Design a propeller that lifts when turning clockwise, seen from above, for a camera quadcopter. Two are fitted per aircraft: 10,000 a year.

- Diameter is 203 mm (8 inches).
- It must give 20 N at about 18,000 rpm, with 0.28 N m available.
- It sits on a flat 13 mm face. From that face the shaft is 4.98 mm thick up to 5.5 mm, then threaded M5 up to 16.5 mm.
- A locknut 7.1 mm high, with an 11.8 mm flange, clamps it and must engage fully.
- An antenna strip lies 4.5 mm below the seat face, from 63 mm radius outward. The blades must clear it.
- Renters will break propellers, so each must be cheap to replace.
- Outdoors, -10 to 40 °C.

Twisted blades at 10,000 a year, replaced often, point to injection moulding. PA6 with 30% glass gives stiffness without the brittleness of harder plastics.

Three blades have a pitch of about 4 inches over their outer half. Seen from above they are widest, 16.7 mm, at 32 mm radius and narrow toward a rounded tip. Thickness falls from 3 mm at the hub to about 1 mm. At the hub's edge, a third of the thrust acting at 0.7 of the radius gives 6.7 x 64 = 430 N mm. On a section modulus of about 6 mm³ that is some 70 MPa in bending, before centrifugal load, so full thrust is to be tested.

The hub is 7 mm high, past the start of the thread, so the nut can clamp it and still engage fully. Six pockets from below leave walls of about 1.3 mm toward the bore and the outside, and 2.6 mm between pockets, which limits sink marks. The bore is reamed to 5 mm for concentric running. Over the antenna the blades stay above the seat face.

CAD program (CadQuery, mm):

```python
"""Propeller CW."""

import math
import cadquery as cq

SHAFT_D = 5
EDGE = 0.3  # lead-in chamfers
PROP_R, BLADES, HUB_D, HUB_H, HUB_DRAFT, BLADE_LAND = 101.6, 3, 15, 7, 1, 0.6
HUB_POCKETS, POCKET_AT, POCKET_D, POCKET_DEPTH = 6, 5, 2.4, 5
BLADE = [(5, 4.2, -4.2, 2.8, 3, 0), (14, 6.3, -6.4, 5.4, 2.7, 0.3), (23, 7.9, -7.9, 7.2, 2.3, 0.6), (32, 8.8, -7.9, 7.4, 2, 0.7),
         (41, 9.4, -7.1, 6.5, 1.8, 0.7), (50, 9.7, -6.2, 5.1, 1.6, 0.7), (59, 9.5, -5.3, 4.1, 1.5, 0.6), (68, 9, -4.5, 3.2, 1.4, 0.5),
         (77, 8.1, -3.9, 2.5, 1.3, 0.4), (86, 6.8, -3.4, 1.9, 1.2, 0.3), (95, 5, -3, 1.4, 1.1, 0.2), (104, 2.6, -2.7, 0.8, 1, 0.1)]
TIP_ROUND = 4


def blade_line(row, hand, skin):
    """Points from the leading to the trailing edge at one radius: skin 1 the upper face, -1 the lower, 0 the mean line."""
    r, lead, trail, rise, thick, camber = row
    points = []
    for t in (0, 0.12, 0.3, 0.5, 0.75, 1):
        fullness = 6.75 * t * (1 - t) ** 2 * 0.6 + 4 * t * (1 - t) * 0.4
        mean = HUB_H / 2 + rise * (0.5 - t) + camber * (4 * t * (1 - t) - 0.5)
        points.append(cq.Vector(r, hand * (lead + (trail - lead) * t), mean + skin * (BLADE_LAND + (thick - BLADE_LAND) * fullness) / 2))
    return points


def blade_section(row, hand):
    upper, lower = blade_line(row, hand, 1), blade_line(row, hand, -1)
    return cq.Wire.assembleEdges([
        cq.Edge.makeSpline(upper, parameters=list(range(6))),
        cq.Edge.makeLine(upper[-1], lower[-1]),
        cq.Edge.makeSpline(lower[::-1], parameters=list(range(6))),
        cq.Edge.makeLine(lower[0], upper[0]),
    ])


hand = -1

tip_lead = BLADE[-2][1]
tip = [(PROP_R, -hand * 10), (PROP_R, hand * (tip_lead - TIP_ROUND)), (PROP_R - 2 * TIP_ROUND, hand * (tip_lead + TIP_ROUND)), (PROP_R + 10, hand * 10), (PROP_R + 10, -hand * 10)]
tip_cutter = (
    cq.Workplane("XY", origin=(0, 0, -2 * HUB_H))
    .polyline(tip).close()
    .extrude(4 * HUB_H)
    .edges("|Z")
    .edges(cq.selectors.NearestToPointSelector((*tip[1], 0)))
    .fillet(TIP_ROUND)
)
blade = cq.Workplane(obj=cq.Solid.makeLoft([blade_section(row, hand) for row in BLADE])).cut(tip_cutter)

lean = HUB_H / 2 * math.tan(math.radians(HUB_DRAFT))
hub = [(SHAFT_D / 2 + EDGE, 0), (HUB_D / 2 - lean, 0), (HUB_D / 2, HUB_H / 2), (HUB_D / 2 - lean, HUB_H), (SHAFT_D / 2, HUB_H), (SHAFT_D / 2, EDGE)]
prop = (
    cq.Workplane("XZ")
    .polyline(hub).close()
    .revolve(360, (0, 0), (0, 1))
    .faces(">Z").edges("%CIRCLE")
    .edges(cq.selectors.RadiusNthSelector(-1))
    .fillet(0.6)
    .rotate((0, 0, 0), (0, 0, 1), 60)
)
for i in range(BLADES):
    prop = prop.union(blade.rotate((0, 0, 0), (0, 0, 1), i * 360 / BLADES))

pocket = cq.Solid.makeCone(POCKET_D / 2, POCKET_D / 2 - 0.1, POCKET_DEPTH)
pockets = (
    cq.Workplane("XY")
    .polarArray(POCKET_AT, 180 / HUB_POCKETS, 360, HUB_POCKETS)
    .eachpoint(lambda loc: pocket.moved(loc))
)

result = prop.cut(pockets)
```
